Please design the square frame that forms the rim of a laboratory bottle rack. One lies on the bench as the base and an identical one is the top rim, held by hand. We need 4,000 a year.

Take the frame's middle as datum, with X and Y along its sides. Four posts, 3.5 mm round, meet it at X ±62, Y ±103.25 mm. Cross bars, also 3.5 mm round, lie on it and end at ±105 mm, flush with its outside. On the base they land at X ±34.6 and ±68.6 on the Y sides, and at Y ±32.4 and ±70.8 on the X sides. On the rim, one lands at the middle of every side.

The rack is meant to be carried by its Y sides. Worst load then: a hand lifts the middle of one while its two posts pull down with 19 N each. The frame sees freezers, steam at 121 °C and disinfectant, and gloved hands hold it.

The posts fix the centre line at 103.25 mm from the middle, and the bars' ends fix the outside at 105 mm. The difference is a radius of 1.75 mm, so the frame is a loop of 3.5 mm round wire, 210 mm square outside.

That section must carry the hand load: 19 × 62 = 1,180 N mm over 4.21 mm³ gives 280 MPa. Drawn low-carbon steel yields at about 300 MPa, so this is close and needs a load test. A 3 mm wire would reach 444 MPa and yield.

C10C wire bends and welds easily. It rusts, so it is coated after the rack is welded. A programmed bender makes four equal corners of 5.5 mm centre-line radius, which leaves 3.75 mm inside, about one wire diameter. The loop lies in one plane, so it sits flat as a base. It is closed by a butt weld on a straight, away from the posts and bars, and dressed smooth for the hands.

CAD program (CadQuery, mm):

```python
"""Frame. Square loop, closed by a dressed butt weld."""

import cadquery as cq

WIDTH = 210
WIRE = 3.5
BEND_R = 5.5  # centre line, all bends
HALF = (WIDTH - WIRE) / 2  # from the middle to a frame's centre line
STRAIGHT = HALF - BEND_R  # from the middle to the start of a bend

path = (
    cq.Workplane("XY")
    .moveTo(-STRAIGHT, -HALF)
    .lineTo(STRAIGHT, -HALF)
    .tangentArcPoint((HALF, -STRAIGHT), relative=False)
    .lineTo(HALF, STRAIGHT)
    .tangentArcPoint((STRAIGHT, HALF), relative=False)
    .lineTo(-STRAIGHT, HALF)
    .tangentArcPoint((-HALF, STRAIGHT), relative=False)
    .lineTo(-HALF, -STRAIGHT)
    .tangentArcPoint((-STRAIGHT, -HALF), relative=False)
    .close()
)

result = (
    cq.Workplane("YZ", origin=(-STRAIGHT, -HALF, 0))
    .circle(WIRE / 2)
    .sweep(path)
)
```
